Please design the shaft that carries one end of a milling drum and drives it. We need 8 a year. Measure z outward from the drum hub's face.

- Hub: 264 across, bore 120, ten M20 tapped holes on a 215 circle.
- Labyrinth ring, shrunk on: z 25 to 51, bore 159.92.
- Shaft seal for a 160 shaft: z 57 to 72.
- Spherical roller bearing 140 x 210 x 53: inner ring from z 77 to 130.
- Loose spacer, bore 130.1: z 130 to 159.
- Belt pulley: z 159 to 279, bore 130, with two opposite keyways for 32 x 18 x 100 keys. It must be clamped endways, together with spacer and inner ring.

A tube of 300 bore, which turns with the hub, surrounds the hub end. Torque is 6.35 kNm in either direction, and up to 8.8 kNm when the drum jams. The belt pulls 40 kN sideways at z 224. A rock under the drum's end loads the bearing with 220 kN across the shaft. Soil and water reach the seal.

Everything slides on from the outer end, so the diameters step down: a 260 flange, a 160 land for ring and seal, a 140 journal and a 130 nose. The shaft is turned from 42CrMo4. The keyways are milled, and journal and seal land are ground last.

The seal land is induction-hardened to 55 HRC from z 55 to 74, 2 mm deep, before grinding: 42CrMo4 as quenched and tempered has about 30 HRC, and with soil about, the lip would wear a groove in it. The inside corners at z 77 and z 129 have radii of 1.5 and 1 mm, because cracks start in a sharp corner and no grinding wheel reaches into it. The first stays within the inner ring's 2 mm chamfer, and the second ends where the spacer begins.

Strength doesn't set the nose. The belt bends it by 40 kN x 95 mm = 3.8 kNm at the step, only 18 MPa. A rock's 220 kN bends the land at the flange with 43 MPa. The keys are the tight spot: 8.8 kNm at 65 mm radius is 135 kN. Two keys, each bearing on 7 x 68 mm in the pulley, see 142 MPa; one would see 284.

A 15 mm spigot centres the shaft in the hub. The flange is 25 thick, up to the labyrinth ring, and has ten clearance holes for M20.

The shaft ends at z 277, 2 short of the pulley. An M20 thread in its end therefore clamps pulley, spacer and inner ring against the 160 shoulder, and not a washer against the shaft.

The part in CadQuery (millimetres):

```python
"""Stub shaft."""

import cadquery as cq

PITCH = {3: 0.5, 4: 0.7, 6: 1, 8: 1.25, 10: 1.5, 12: 1.75, 16: 2, 20: 2.5, 24: 3}
CLEAR = {3: 3.4, 4: 4.5, 6: 6.6, 8: 9, 10: 11, 12: 13.5, 16: 17.5, 20: 22, 24: 25}
END_THREAD = 40
KEY_PLAY = 0.4
HUB_X = 1325
SPIGOT_D = 120
STUB_FLANGE_D, STUB_FLANGE_T = 260, 25
BEARING_X = 1402
BEARING_BORE = 140
BEARING_W = 53
JOURNAL_D = BEARING_BORE + 0.03
SHOULDER_R, STEP_R = 1.5, 1  # within the inner ring's chamfer, and up to the spacer
SEAL_BORE = 160  # the land is induction-hardened to 55 HRC under the seal, z 55 to 74, then ground
PULLEY_X = 1484
PULLEY_HUB = 120
BIG_BORE = 130
BIG_KEY = (32, 18, 100, 11)


def blind(d, depth, top):
    """Tapped hole under a plane, with the drill's run-out below the thread."""
    pitch = PITCH[d]
    core, run_out = d - pitch, 3 * pitch
    bottom = top - depth - run_out
    return (
        cq.Workplane("XZ")
        .polyline([
            (0, top), (d / 2, top), (d / 2, top - depth), (core / 2, top - depth),
            (core / 2, bottom), (0, bottom - 0.3 * core),
        ])
        .close()
        .revolve(360, (0, 0, 0), (0, 1, 0))
    )


def keyways(body, key, bore, middle):
    """Two DIN 6885 keyways in a shaft along z, opposite each other."""
    width, height, length, depth = key
    cutter = (
        cq.Workplane("YZ", origin=(bore / 2 - depth, 0, middle))
        .slot2D(length + KEY_PLAY, width, 90)
        .extrude(height)
    )
    return body.cut(cutter).cut(cutter.rotate((0, 0, 0), (0, 0, 1), 180))


def make_stub_shaft():
    """It ends 2 short of the pulley's hub, so that the end bolt clamps pulley, spacer and inner ring against the shoulder."""
    seat, step, end = BEARING_X - HUB_X, BEARING_X + BEARING_W - HUB_X - 1, PULLEY_X + PULLEY_HUB - 2 - HUB_X
    spigot, journal, nose = SPIGOT_D / 2 - 0.03, JOURNAL_D / 2, BIG_BORE / 2 - 0.02
    flange, seal = STUB_FLANGE_D / 2, SEAL_BORE / 2
    shaft = (
        cq.Workplane("XZ")
        .moveTo(0, -15)
        .lineTo(spigot - 1, -15)
        .lineTo(spigot, -14)
        .lineTo(spigot, 0)
        .lineTo(flange - 1, 0)
        .lineTo(flange, 1)
        .lineTo(flange, STUB_FLANGE_T - 1)
        .lineTo(flange - 1, STUB_FLANGE_T)
        .lineTo(seal + 2, STUB_FLANGE_T)
        .lineTo(seal, STUB_FLANGE_T + 2)
        .lineTo(seal, seat - 2)
        .lineTo(seal - 2, seat)
        .lineTo(journal + SHOULDER_R, seat)
        .tangentArcPoint((journal, seat + SHOULDER_R), relative=False)
        .lineTo(journal, step - 1)
        .lineTo(journal - 1, step)
        .lineTo(nose + STEP_R, step)
        .tangentArcPoint((nose, step + STEP_R), relative=False)
        .lineTo(nose, end - 1)
        .lineTo(nose - 1, end)
        .lineTo(0, end)
        .close()
        .revolve(360, (0, 0, 0), (0, 1, 0))
    )
    stub_bolts = (
        cq.Workplane("XY")
        .polarArray(215 / 2, 18, 360, 10)
        .circle(CLEAR[20] / 2)
        .extrude(STUB_FLANGE_T)
    )
    shaft = shaft.cut(stub_bolts)
    shaft = keyways(shaft, BIG_KEY, BIG_BORE, PULLEY_X + PULLEY_HUB / 2 - HUB_X)
    return shaft.cut(blind(20, END_THREAD, end))


result = make_stub_shaft()
```
